Our delivery robot rolls on four driven wheels and turns by skidding. It needs a tyre that can't go flat and softens kerbs and paving joints.

The rim's seat is 162 mm in diameter and 45 mm wide. On the outer side it ends in a lip, 168 mm across and 4 mm wide. Rim and tyre are 49 mm wide together. The robot's software assumes a tyre 226 mm in diameter. The wheel's inner side faces the leg; its outer side is in view.

A wheel carries 311 N standing and 623 N when the robot steps, and drives with up to 40 N m. Roads are wet and gritty. 200 tyres a year, from one simple mould.

Natural rubber grips and takes scuffing and flexing well. With 32 mm of it between seat and tread, a solid ring would be stiff, so 30 pockets, 12 mm wide, run 38 mm deep into the inner side. They leave ribs of about 8 mm, which flex, and about 12 mm of rubber under the middle of the tread. The outer side stays closed and clean. The pockets narrow to 10 mm at the bottom, so the mould's pins draw out.

The mould parts round the middle of the tread. The grooves therefore start 3 mm to either side of that line and fall toward the shoulders, so each half pulls off sideways without slides. They are 4 mm wide and about 2.5 mm deep, and staggered from side to side. Shoulders with a 20 mm radius let the tyre scrub round when the robot skids.

The tyre is bonded to the rim. At 40 N m the bond sees 494 N over 22,900 mm², only 0.02 MPa.

The model, in CadQuery:

```python
"""Tyre. Airless: a ring of pockets, open to the inner side, gives it its spring.

z runs outward along the wheel's axis, from the rear face of the wheel's drive: the inner side lies at z = 38, the outer side at z = 87.
"""

import cadquery as cq

TYRE_D = 226
RIM_D = 168
RIM_SEAT = 162
RIM_Z0 = 38
RIM_Z1 = 87
TREAD_BLOCKS = 30

r, seat, mid = TYRE_D / 2, RIM_SEAT / 2, (RIM_Z0 + RIM_Z1) / 2

tyre = (
    cq.Workplane("XZ")
    .moveTo(seat, RIM_Z0)
    .lineTo(r - 20, RIM_Z0)
    .tangentArcPoint((r, RIM_Z0 + 20), relative=False)
    .lineTo(r, RIM_Z1 - 20)
    .tangentArcPoint((r - 20, RIM_Z1), relative=False)
    .lineTo(RIM_D / 2, RIM_Z1)
    .lineTo(RIM_D / 2, RIM_Z1 - 4)
    .lineTo(seat, RIM_Z1 - 4)
    .close()
    .revolve(360, (0, 0, 0), (0, 1, 0))
)

groove = (
    cq.Workplane("XZ", origin=(0, 0, mid))
    .polyline([(r - 2.5, 3), (r + 1, 3), (r + 1, 23), (r - 13, 23), (r - 4.5, 13)])
    .close()
    .extrude(2, both=True)
)
step = 360 / TREAD_BLOCKS
opposite = groove.mirror("XY", (0, 0, mid)).rotate((0, 0, 0), (0, 0, 1), step / 2)
shoulders = [
    side.rotate((0, 0, 0), (0, 0, 1), k * step).val()
    for k in range(TREAD_BLOCKS)
    for side in (groove, opposite)
]
tyre = tyre.cut(cq.Workplane("XY").newObject(shoulders))

pocket = cq.Solid.makeCone(6, 5, 38)
pockets = (
    cq.Workplane("XY", origin=(0, 0, RIM_Z0))
    .polarArray(seat + 14, 0, 360, TREAD_BLOCKS)
    .eachpoint(lambda place: pocket.moved(place), useLocalCoordinates=True)
)

result = tyre.cut(pockets)
```
